The fixed foot of a six-axis robot. Datum: the upright slewing axis and the foot's underside; y points forward.

- Below: a milled seat from x −226 to +184 and y −241 to +183. Four M16 on a 300 mm square; 12 mm pins at x ±150, y 100.
- Above: the slewing reducer's output at z 162, centred on 190 mm, held by nine M12 on a 150 mm circle. Their threads are in the reducer, so the screws come from below. A 10 mm pin at x 75, y 0 clocks it. To set the slewing axis to zero, an 8 mm pin comes down through the turret into the roof, at x 20, y −170, z 150.
- Centre: a cable pipe with a flange 84 mm wide and 4 thick, under the reducer; 58 mm bore.
- Rear: a connector box at y −230, with cables entering through a 240 × 96 mm mouth centred at z 76. Four M6 spaced 264 × 80 round z 81 hold the box, and the head of one of its own screws stands out toward the base at x 0, z 148. Two M6 at x −12 and 28, z 20, hold the harness's anchor; an M6 earth stud stands at x −132, z 81.
- Left: a stop block on z 130, 180 mm from the axis, on four M12 spaced 32 × 72. A runaway strikes it with 40 kN, 42 mm above its seat.
- Drive peaks: 2,450 N m slewing, 3,900 N m tipping. A runaway arm strikes its buffer on the turret with up to 66 kN, 178 mm from the shoulder's axis: 11,700 N m tipping.
- 500 a year.

This piece never moves, so its weight loads no drive, and grey iron is cheap, stiff and easy to cast. It is sand cast foot down round a single core.

The core leaves a hollow box with side walls of about 11 to 14 mm. It comes out through a 250 mm opening in the foot and through the rear mouth. The same foot opening lets a long key reach the nine reducer screws. Under their heads the roof is 22 mm thick.

The foot is 343 mm square and 20 mm thick at its bolts. Tipping over a corner puts 3,900 / 0.424 = 9.2 kN on one M16 at the drive's peak, and 11,700 / 0.424 = 27.6 kN in a runaway. Both are light for it: a class 12.9 M16 bears 150 kN. A pillar under the stop block, solid in its top 36 mm and hollow below, carries the blow down to the foot.

Only underside, top and rear are machined. The reducer's centring recess and the pipe's seat are cut from above in one set-up, so they share an axis.

The part in CadQuery (millimetres):

```python
"""Base."""

import cadquery as cq

PITCH = {3: 0.5, 4: 0.7, 5: 0.8, 6: 1, 8: 1.25, 10: 1.5, 12: 1.75, 16: 2}  # ISO 261
CLEAR = {3: 3.4, 4: 4.5, 5: 5.5, 6: 6.6, 8: 9, 10: 11, 12: 13.5, 16: 18}  # ISO 273 medium, except M16, which has 17.5 there
STOCK = 3
DRAFT = 1.2
LEAD_IN = 0.6
ZERO_PIN = 8
J1_OUTPUT_D, J1_CIRCLE, J1_SCREWS, J1_DOWEL = 190, 150, 9, (75, 10)  # hollow cycloidal, size 100; dowel: x, diameter
FOOT, FOOT_T, FOOT_HOLES = 343, 20, 300
FOOT_DOWEL, FOOT_DOWELS = 12, [(x, 100) for x in (-150, 150)]
BASE_ROOF, BASE_CEILING, BASE_H, BASE_REAR = 150, 138, 165, -230
BASE_PLAN = [(148, BASE_REAR - 6), (148, -192, 9), (128, -176, 9), (128, -122, 20), (146, -70, 60), (146, 146, 140)]  # its right half
BASE_ROOM = [(124, BASE_REAR + 18, 8), (114, -180, 20), (114, -120, 30), (132, -68, 48), (132, 132, 126)]
MOUTH_W, MOUTH_H, MOUTH_Z = 240, 96, 76
STOP_AT = 180
STOP_Z = 130
STOP_W = 100
STOP_HOLES = (32, 72)
J1_ZERO = (-170, -20)  # on the turret, whose own x points forward when J1 is at 0
J1_FACE = BASE_H - STOCK
PIPE_BORE = 58
PIPE_FLANGE = 84
PIPE_FLANGE_T = 4
ANCHOR_SCREWS = [(x, 20) for x in (-12, 28)]
BOX_SCREWS = (264, 80)
EARTH_AT = (-132, MOUTH_Z + 5)


def level(z, x=0, y=0):
    return cq.Workplane("XY", origin=(x, y, z))


def rear(z=0, y=BASE_REAR):
    """A workplane that looks to the rear."""
    return cq.Workplane("XZ", origin=(0, y, z))


def mirrored(half):
    """A closed outline through (x, y) or (x, y, corner radius), from its right half."""
    points = half + [(-p[0], *p[1:]) for p in half[::-1]]
    sketch = cq.Sketch().face(cq.Wire.makePolygon([cq.Vector(p[0], p[1], 0) for p in points], close=True))
    for x, y, radius in (p for p in points if len(p) > 2):
        sketch = sketch.vertices(cq.NearestToPointSelector((x, y, 0))).fillet(radius).reset()
    return sketch


def patch(width, height, radius):
    """A rectangle with round corners."""
    return cq.Sketch().rect(width, height).vertices().fillet(radius).reset()


def spin(points, z=0):
    """Revolves (radius, along) points about the Z axis."""
    return cq.Workplane("XZ", origin=(0, 0, z)).polyline(points).close().revolve(360, (0, 0, 0), (0, 1, 0))


def seat(d, depth, z):
    """A round seat with a lead-in at its mouth."""
    r = d / 2
    return spin([(0, 0), (r, 0), (r, depth - LEAD_IN), (r + LEAD_IN, depth), (0, depth)], z)


def tap_drill(thread):
    return round(thread - PITCH[thread] + 0.001, 1)


def drill(d, depth):
    return spin([(0, 0), (d / 2, 0), (d / 2, -depth), (0, -depth - 0.3 * d)])


def ream(d, depth):
    return drill(d - 0.25, depth + 1).union(level(0).circle(d / 2).extrude(-depth))


def tap(thread, depth, drilled=None):
    pilot = drill(tap_drill(thread), drilled or depth + 3 * PITCH[thread])
    return pilot.union(level(0).circle(thread / 2).extrude(-depth))


def holes(spots, tool):
    """The tool at each point of a workplane."""
    return spots.eachpoint(lambda loc: tool.val().moved(loc), True)


body = (
    level(-STOCK)
    .placeSketch(mirrored(BASE_PLAN))
    .extrude(BASE_ROOF + STOCK, taper=DRAFT)
    .faces(">Z")
    .edges()
    .fillet(4)
    .union(level(-STOCK).placeSketch(patch(FOOT, FOOT, 22)).extrude(FOOT_T + 2 * STOCK, taper=2))
    .union(spin([(0, BASE_ROOF - 5), (122, BASE_ROOF - 5), (110, BASE_H + STOCK), (0, BASE_H + STOCK)]))
    .union(level(-STOCK, 8 - STOP_AT).placeSketch(patch(88, STOP_W + 10, 12)).extrude(STOP_Z + 2 * STOCK, taper=DRAFT))
)

room = (
    level(14)
    .placeSketch(mirrored(BASE_ROOM))
    .extrude(BASE_CEILING - 14)
    .faces(">Z")
    .edges()
    .fillet(5)
    .union(level(-STOCK).circle(125).extrude(20 + STOCK))
    .union(rear(MOUTH_Z, -200).placeSketch(patch(MOUTH_W, MOUTH_H, 16)).extrude(-200 - (BASE_REAR - 10)))
    .union(level(BASE_CEILING - 5).circle((PIPE_BORE + 4) / 2).extrude(BASE_H + STOCK - (BASE_CEILING - 5)))
    .union(level(14, 19 - STOP_AT).placeSketch(patch(80, STOP_W - 20, 10)).extrude(STOP_Z - 36 - 14))
)

base = body.cut(room)

# foot
base = (
    base.cut(level(0, -21, -32).placeSketch(patch(395, 415, 1)).extrude(-STOCK))
    .cut(
        holes(
            level(0).pushPoints(FOOT_DOWELS),
            ream(FOOT_DOWEL, FOOT_T + STOCK + 1).rotate((0, 0, 0), (1, 0, 0), 180),
        )
    )
    .cut(level(FOOT_T).rarray(FOOT_HOLES, FOOT_HOLES, 2, 2).circle(16).extrude(4))
    .cut(holes(level(FOOT_T).rarray(FOOT_HOLES, FOOT_HOLES, 2, 2), drill(CLEAR[16], FOOT_T + 0.5)))
)

# top, with the carrier and pipe seats
base = (
    base.cut(level(BASE_H).placeSketch(patch(235, 235, 1)).extrude(STOCK))
    .cut(seat(J1_OUTPUT_D, STOCK, J1_FACE))
    .cut(seat(PIPE_FLANGE, PIPE_FLANGE_T, J1_FACE - PIPE_FLANGE_T))
    .cut(
        level(BASE_CEILING + 2)
        .polarArray(J1_CIRCLE / 2, 180 / J1_SCREWS, 360, J1_SCREWS)
        .circle(11)
        .extrude(-3)
    )
    .cut(
        holes(
            level(J1_FACE).polarArray(J1_CIRCLE / 2, 180 / J1_SCREWS, 360, J1_SCREWS),
            drill(CLEAR[12], 24),
        )
    )
    .cut(holes(level(J1_FACE).pushPoints([(J1_DOWEL[0], 0)]), ream(J1_DOWEL[1], J1_DOWEL[1])))
    .cut(holes(level(BASE_ROOF).pushPoints([(-J1_ZERO[1], J1_ZERO[0])]), ream(ZERO_PIN, 6)))
)

# stop pad
base = (
    base.cut(level(STOP_Z, -STOP_AT - 18).placeSketch(patch(100, 130, 11)).extrude(STOCK))
    .cut(holes(level(STOP_Z, -STOP_AT).rarray(*STOP_HOLES, 2, 2), tap(12, 23)))
)

# rear
base = (
    base.cut(rear(MOUTH_Z).placeSketch(patch(305, 165, 1)).extrude(7))
    .cut(rear(148, BASE_REAR + 6).circle(6).extrude(6))  # spacer screw room
    .cut(holes(rear(MOUTH_Z + 5).rarray(*BOX_SCREWS, 2, 2), tap(6, 12)))
    .cut(holes(rear().pushPoints(ANCHOR_SCREWS), tap(6, 11, 13)))
    .cut(holes(rear().pushPoints([EARTH_AT]), tap(6, 12)))
)

result = base
```
